Design the rod between crankshaft and piston of a three-cylinder diesel that runs at 1,500 rpm; its big end is closed by a separate cap. The crankpin is 63 mm across and 40 long between cheeks, with fillets of 4 mm, and turns in half shells 2 mm thick and 31 wide. Each shell is located by a tang at the joint, 6 mm wide, 4 high and 2 proud of its back, 8 mm off its middle. The throw is 63.5 mm, and at top dead centre the piston pin lies 282.5 mm above the crank axis. That pin is 40 mm across and runs in a bush of 44 outside; the piston leaves a pocket 38 mm wide for the rod. Firing presses with 70 kN. The rod is fitted from above through a bore of 105 mm, and splashed oil must reach the pin. 600 are needed a year.

Pin height less throw gives 219 mm between centres. The load comes 750 times a minute, so I forge the rod in 42CrMo4, with 5° of draft to both sides of the parting plane.

The shank is an I-section, 22 mm deep with a web of 8. Its weakest place, near the small end, has about 450 mm²: 70,000 / 450 = 156 MPa.

The big end is bored 67 for the shells and is 39.7 wide, which leaves 0.3 mm between the cheeks. The crankpin's fillets reach 71 at the cheeks. Chamfers of 1.5 would open the bore only to 70 at its faces: when the rod floats to one side, its edge would rub on the fillet 0.03 mm before its face meets the cheek. So I chamfer the bore by 2.5, which gives 72 at the faces and leaves 34.7 mm of its width for the shells of 31. The cap runs between the same fillets, and I ask its designer for chamfers of 2.5 too. At 96 mm across the joint the big end passes the cylinder. That room is tight: the two M10 threads for the cap, 81 apart, leave only 2 mm to the bore.

Two 4 mm dowels, both on the same side of the middle, let the cap fit one way only. The small end is bored 44 in an eye of 58, 36 wide, and a 5 mm hole in its top catches oil.

CAD program (FreeCAD, mm):

```python
"""Connecting rod, about the crankpin's centre; X runs along the crank, Z up to the piston pin."""

import FreeCAD as App
import Part
from FreeCAD import Vector
from math import asin, cos, radians, sin, tan

FORGE_DRAFT = 5
BLEND = 3
BORE = 105
ROD_L = 219
CRANKPIN_D = 63
SHELL_T = 2
CRANKPIN_L = 40
BIG_END_BORE = CRANKPIN_D + 2 * SHELL_T
BIG_END_CHAMFER = 2.5
PISTON_PIN_D = 40
ROD_HALF_W = 48
BIG_END_W = CRANKPIN_L - 0.3
SMALL_END_W = 36
SMALL_END_D = 58
TANG_X = 8
TANG_D = 6
ROD_BOLT_D, ROD_BOLT_PITCH = 10, 1.5
ROD_BOLTS = [(0, -40.5), (0, 40.5)]
ROD_DOWEL_D, ROD_DOWEL_L, ROD_DOWELS = 4, 10, [(-12, y) for _, y in ROD_BOLTS]  # both on one side, so that the cap fits one way only
ROD_NOTCH_D, ROD_NOTCH_Y, ROD_NOTCH_X = 16, 28.8, (TANG_X - TANG_D / 2, TANG_X + TANG_D / 2)
SMALL_END_BORE = PISTON_PIN_D + 4
PIN_OIL_D = 5
X = Vector(1, 0, 0)


def outline(x, points, inset=0):
    """A closed wire across X through (y, z, corner radius), anticlockwise and convex, drawn in by inset."""
    corners, stations, edges = [Vector(x, y, z) for y, z, _ in points], [], []
    for k, p in enumerate(corners):
        a = (corners[k - 1] - p).normalize()
        b = (corners[(k + 1) % len(corners)] - p).normalize()
        half = a.getAngle(b) / 2
        p = p + (a + b) * (inset / sin(2 * half))
        r = points[k][2]
        if not r:
            stations.append([p])
            continue
        r -= inset
        stations.append([p + a * (r / tan(half)), p + (a + b).normalize() * (r / sin(half) - r), p + b * (r / tan(half))])
    for k, station in enumerate(stations):
        if len(station) == 3:
            edges.append(Part.Arc(*station).toShape())
        edges.append(Part.LineSegment(station[-1], stations[(k + 1) % len(stations)][0]).toShape())
    return Part.Wire(edges)


def band(x, z0, r0, z1, r1):
    """The wire of a band drawn round two wheels, the lower one first."""
    tilt = asin((r0 - r1) / (z1 - z0))
    y, z = cos(tilt), sin(tilt)
    low_left, low_right = Vector(x, -r0 * y, z0 + r0 * z), Vector(x, r0 * y, z0 + r0 * z)
    top_left, top_right = Vector(x, -r1 * y, z1 + r1 * z), Vector(x, r1 * y, z1 + r1 * z)
    return Part.Wire([
        Part.Arc(low_left, Vector(x, 0, z0 - r0), low_right).toShape(),
        Part.LineSegment(low_right, top_right).toShape(),
        Part.Arc(top_right, Vector(x, 0, z1 + r1), top_left).toShape(),
        Part.LineSegment(top_left, low_left).toShape(),
    ])


def die_forged(width, points):
    """About the plane on which the dies part, with draft to both sides."""
    inset = width / 2 * tan(radians(FORGE_DRAFT))
    return [Part.makeLoft([outline(0, points), outline(side * width / 2, points, inset)], True, True) for side in (-1, 1)]


def rod_forging():
    joint = -2.4
    left, right = die_forged(22, [(-22, 38, 0), (22, 38, 0), (15, ROD_L - 20, 0), (-15, ROD_L - 20, 0)])
    rod = left.fuse(right).removeSplitter()
    inset = (11 - 4) * tan(radians(10))
    for side in (-1, 1):
        pocket = Part.makeLoft([
            band(side * 11, 68, 13, ROD_L - 44, 9),
            band(side * 4, 68, 13 - inset, ROD_L - 44, 9 - inset),
        ], True, True)
        rod = rod.cut(pocket)
        floor = [e for e in rod.Edges if all(abs(v.X - side * 4) < 0.01 for v in e.Vertexes)]
        rod = rod.makeFillet(BLEND, floor)
    big_end = die_forged(BIG_END_W, [(-ROD_HALF_W, joint, 0), (ROD_HALF_W, joint, 0), (ROD_HALF_W, 28, 6),
                                     (21, 49, 12), (-21, 49, 12), (-ROD_HALF_W, 28, 6)])
    r, h = SMALL_END_D / 2, SMALL_END_W / 2
    small_end = [Part.makeCone(r, r - h * tan(radians(FORGE_DRAFT)), h, Vector(0, 0, ROD_L), X * side) for side in (-1, 1)]
    return rod.multiFuse(big_end + small_end).removeSplitter()


def big_end_bore():
    """With a chamfer at each face, which clears the crankpin's fillets."""
    r, side, c = BIG_END_BORE / 2, BIG_END_W / 2, BIG_END_CHAMFER
    return [
        Part.makeCylinder(r, 2 * side + 2, Vector(side + 1, 0, 0), -X),
        Part.makeCone(r + c + 1, r, c + 1, Vector(side + 1, 0, 0), -X),
        Part.makeCone(r, r + c + 1, c + 1, Vector(c - side, 0, 0), -X),
    ]


def make_connecting_rod():
    rod = rod_forging()
    rod = rod.cut(Part.makeBox(2 * BIG_END_W, 2 * BORE, BORE, Vector(-BIG_END_W, -BORE, -BORE)))
    rod = rod.cut(Part.makeCylinder(SMALL_END_BORE / 2, 2 * BIG_END_W, Vector(-BIG_END_W, 0, ROD_L), X))
    for tool in big_end_bore():
        rod = rod.cut(tool)
    holes = [Part.makeCylinder(ROD_DOWEL_D / 2, ROD_DOWEL_L / 2 + 1, Vector(x, y, 0)) for x, y in ROD_DOWELS]
    holes.append(Part.makeCylinder(PIN_OIL_D / 2, SMALL_END_D, Vector(0, 0, ROD_L)))  # catches oil for the pin
    for x, y in ROD_BOLTS:
        # the tap drill runs two pitches further than the thread
        holes.append(Part.makeCylinder(ROD_BOLT_D / 2, 19, Vector(x, y, 0)))
        holes.append(Part.makeCylinder((ROD_BOLT_D - ROD_BOLT_PITCH) / 2, 19 + 2 * ROD_BOLT_PITCH, Vector(x, y, 0)))
    holes.append(Part.makeCylinder(ROD_NOTCH_D / 2, ROD_NOTCH_X[1] - ROD_NOTCH_X[0], Vector(ROD_NOTCH_X[0], ROD_NOTCH_Y, 0), X))
    for hole in holes:
        rod = rod.cut(hole)
    return rod.removeSplitter()


result = make_connecting_rod()
Part.show(result)
```
